- Fixed pivot for a rocking lever in a gripper's aluminium body.
- The body is 27.6 mm thick, with a 4.00 mm hole right through. Datum: mid thickness.
- The lever sits in a 5.2 mm slot at the middle. Its bore is 4 mm, with 4.4 mm of bearing length.
- An M3 set screw presses square on the shaft, 7 mm from the middle, and must keep it from turning or creeping out. The shaft may be pushed in either end first.
- The ends must not stand out of the body, whose faces are mounting faces.
- Up to 180 N across the shaft, the lever rocking 23° at 180 cycles a minute, greased at assembly only.
- Coolant and dust reach the ends.
- 24,000 a year.

Wear decides the material. The lever's load is 180/(4 x 4.4) = 10 MPa on a rocking contact with no bush, so the shaft is 420 stainless, hardened to 54 HRC, ground centreless and blackened.

Ground to 3.97 mm, it has 0.03 mm of play in both the lever and the body. Bending across the slot is at most 180 x 5.2/4 = 234 N·mm, or 38 MPa. The set screw's point is about 2 mm across and the neck 3 mm wide, so the shaft can be clamped some 0.4 mm to one side. If it were as long as the body is thick, that end would then stand 0.4 mm out of a mounting face. So the shaft is 26.4 mm long: its ends lie 0.6 mm below the faces when it sits in the middle, and stay about 0.2 mm below them even at the worst.

Two necks, 3.6 mm in diameter and 3 mm wide, are turned 7 mm either side of the middle. The set screw drops into one of them, which holds the shaft endways and keeps any burr below the ground surface. The second neck makes the shaft symmetrical, so it can't go in wrongly. Both ends have a 0.3 mm chamfer.

The model, in build123d:

```python
"""Lever shaft. Its dark ends show in both broad faces; a neck in each half takes the set screw, whichever way round it goes in."""

from build123d import *

LEAD_IN = 0.3
BODY_T = 27.6
SHAFT_D = 4
RUNNING_PLAY = 0.03
SHAFT_SINK = 0.6  # each end lies this far below its face, as the neck lets the shaft sit some 0.4 off the middle
SHAFT_L = BODY_T - 2 * SHAFT_SINK
SHAFT_NECK_D, SHAFT_NECK_W = 3.6, 3
SET_SCREW_Y = 7

with BuildPart() as shaft:
    Cylinder((SHAFT_D - RUNNING_PLAY) / 2, SHAFT_L)
    chamfer(shaft.edges().filter_by(GeomType.CIRCLE), LEAD_IN)
    with BuildSketch(*[Plane.XY.offset(s * SET_SCREW_Y) for s in (1, -1)]):
        Circle(SHAFT_D)
        Circle(SHAFT_NECK_D / 2, mode=Mode.SUBTRACT)
    extrude(amount=SHAFT_NECK_W / 2, both=True, mode=Mode.SUBTRACT)

result = shaft.part
```
